The left door of a dollhouse cupboard closes half of an opening 75 mm wide and 43 mm high, and meets its partner at the centre. It turns on two steel pins, 1.2 x 12 mm, driven after painting through the 3 mm floor and counter, on an upright axis 2.1 mm from the side panel. Punching the pins 3 mm further must free it. It opens outward until its face meets the side, 13.3 mm ahead of the axis. There a 10 N finger at the free edge puts up to 22 N on the lower pin. It must stay where it is left and not rub when painted. A knob with a shank of 1.45 mm goes 3.4 mm from the centre line and 18 mm above the floor. A thin panel behind closes any openwork. Make 200 a year, in rococo style.

I choose 3 mm birch plywood, laser-cut with a cartouche through it, 36.65 mm wide and 42 mm high. The pin holes are drilled in the middle of the thickness, with almost 0.9 mm of wood on each side. The lower pin has 9 mm in the door, so its peak pressure is 4 x 22 / (1.2 x 9) = 8 MPa, against about 10 for birch.

A square hinge edge would sweep 2.12 mm and touch the side, so it is half round. A heel 0.5 mm high round the lower pin carries the door and keeps the gap below it.

The holes are 1.25 mm for free running, but the upper one narrows to 1.1 mm. The last 1.5 mm of its pin turns there with friction and holds the door; the force is to be tested. Both holes run 3 mm past the pins. The knob gets a 1.5 mm hole.

The part in OpenSCAD (millimetres):

```openscad
// Left door. The right door turned over, and drilled for the knob.
//
// It lies on its front, z = 0. x runs to the hinge from the edge at the centre, 0.25 mm off the centre line;
// y runs up from the lower edge, 0.5 mm above the floor. FLOOR_Z, COUNTER_Z and KNOB_Z are heights above the cupboard's foot.

$fn = 96;

T = 3;                                  // birch plywood of the panels, drum-sanded to within 0.05 of this before it is cut
FLOOR_Z = 36;
COUNTER_Z = 82;
INNER_X = 37.5;                         // inside of the sides
SIDE_H = COUNTER_Z - T;
GAP = 0.5;
HINGE_GAP = 0.6;
DOOR_W = INNER_X - HINGE_GAP - GAP / 2;
DOOR_H = SIDE_H - FLOOR_Z - 2 * GAP;
DOOR_Z = FLOOR_Z + GAP;                 // a heel round the lower pin stands on the floor and keeps this gap
PIN_L = 12;
TIGHT_D = 1.1;                          // drilled for it: tight in floor and counter, running in the door
RUN_D = 1.25;
SNUG_L = 1.5;                           // the upper pin's waxed tip turns in a tight hole: a door stays where it is left
DOOR_HOLES = [                          // mouth, way, diameter, depth; a pin punched on into them frees the door
    [-GAP, 1, RUN_D, PIN_L],
    [DOOR_H, -1, RUN_D, PIN_L - T - GAP - SNUG_L],
    [DOOR_H, -1, TIGHT_D, PIN_L - GAP]
];
KNOB_X = 3.4;
KNOB_Z = 54;
KNOB_HOLE = 1.5;
CARTOUCHE = [
    [[26.5, 26]],
    [[26, 30], [23.6, 33.4], [19.8, 34], [17.3, 32.2], [15.3, 30.3], [13.3, 31.5]],
    [[11.3, 30.2], [8.8, 31]],
    [[6.2, 25.5], [6, 19]],
    [[7.8, 20.6]],
    [[7.5, 16.6], [8.3, 13], [11, 10.4], [14.2, 9.3]],
    [[14.8, 6.5], [18.3, 6.3]],
    [[19, 8.8], [20.8, 10.3]],
    [[21.2, 11.8], [22.2, 12.7]],
    [[23, 11.6]],
    [[24.6, 13], [26.5, 12]],
    [[27.4, 14.3], [29.6, 14.8]],
    [[30.3, 18], [30.2, 21.4]],
    [[27.7, 23], [28.4, 25.7]],
    [[26.5, 26]]
];

STEPS = 24;                             // facets of an arc, and of a spline from point to point
EPS = 0.01;

function last(list) = list[len(list) - 1];

// Points of the arc from a through b to c, without a.
function arc(a, b, c) =
    let (
        turn = atan2(cross(b - a, c - b), (b - a) * (c - b)),   // half the arc's angle
        chord = c - a,
        centre = (a + c) / 2 + [-chord.y, chord.x] / (2 * tan(turn)),
        r = a - centre
    )
    [for (k = [1:STEPS])
        let (w = 2 * turn * k / STEPS)
        centre + [r.x * cos(w) - r.y * sin(w), r.x * sin(w) + r.y * cos(w)]];

// Length along the chords up to each point.
function chords(p, i = 0, s = 0) =
    i == len(p) - 1 ? [s] : concat([s], chords(p, i + 1, s + norm(p[i + 1] - p[i])));

// Slope at the first of four points, of the cubic through them.
function end_slope(p, t) =
    let (
        a = (p[1] - p[0]) / (t[1] - t[0]),
        b = (p[2] - p[1]) / (t[2] - t[1]),
        c = (p[3] - p[2]) / (t[3] - t[2]),
        ab = (b - a) / (t[2] - t[0]),
        bc = (c - b) / (t[3] - t[1]),
        abc = (bc - ab) / (t[3] - t[0])
    )
    a + ab * (t[0] - t[1]) + abc * (t[0] - t[1]) * (t[0] - t[2]);

// Slopes from point i to the end that keep the curvature continuous.
function slopes(p, t, end, a, c = 0, i = 1) =
    i == len(p) - 1 ? [end] :
    let (
        h0 = t[i] - t[i - 1],
        h1 = t[i + 1] - t[i],
        rhs = 3 * (h1 / h0 * (p[i] - p[i - 1]) + h0 / h1 * (p[i + 1] - p[i])),
        w = 2 * (h0 + h1) - h1 * c,
        a1 = (rhs - h1 * a) / w,
        c1 = h0 / w,
        rest = slopes(p, t, end, a1, c1, i + 1)
    )
    concat([a1 - c1 * rest[0]], rest);

// Points of the cubic spline through four or more points, without the first.
function spline(p) =
    let (
        n = len(p) - 1,
        t = chords(p),
        start = end_slope([for (i = [0:3]) p[i]], [for (i = [0:3]) t[i]]),
        end = end_slope([for (i = [0:3]) p[n - i]], [for (i = [0:3]) t[n - i]]),
        m = concat([start], slopes(p, t, end, start))
    )
    [for (i = [0:n - 1], k = [1:STEPS])
        let (u = k / STEPS, v = 1 - u, h = t[i + 1] - t[i])
        p[i] * (1 + 2 * u) * v * v + p[i + 1] * u * u * (3 - 2 * u)
            + h * (m[i] * u * v * v - m[i + 1] * u * u * v)];

function stroke_points(from, stroke) =
    len(stroke) == 1 ? stroke :
    len(stroke) == 2 ? arc(from, stroke[0], stroke[1]) :
    spline(concat([from], stroke));

// The outline of a pattern that ends where it starts.
module fret(pattern) {
    polygon([for (i = [1:len(pattern) - 1])
        each stroke_points(last(pattern[i - 1]), pattern[i])]);
}

module right_door() {
    difference() {
        translate([0, DOOR_H, 0])
            rotate([90, 0, 0])
                linear_extrude(DOOR_H + GAP) {
                    square([DOOR_W - T / 2, T]);
                    translate([DOOR_W - T / 2, T / 2])
                        circle(d = T);          // half-round hinge edge
                }

        // heel
        translate([-EPS, -GAP - EPS, -EPS])
            cube([DOOR_W - T + EPS, GAP + EPS, T + 2 * EPS]);

        translate([0, 0, -EPS])
            linear_extrude(T + 2 * EPS)
                fret(CARTOUCHE);

        for (hole = DOOR_HOLES) {
            mouth = hole[0];
            way = hole[1];
            diameter = hole[2];
            depth = hole[3];
            translate([DOOR_W - T / 2, mouth, T / 2])
                rotate([-90 * way, 0, 0])
                    translate([0, 0, -EPS])
                        cylinder(d = diameter, h = depth + EPS);
        }
    }
}

module knob_hole() {
    translate([KNOB_X - GAP / 2, KNOB_Z - DOOR_Z, -EPS])
        cylinder(d = KNOB_HOLE, h = T + 2 * EPS);
}

difference() {
    right_door();
    knob_hole();
}
```
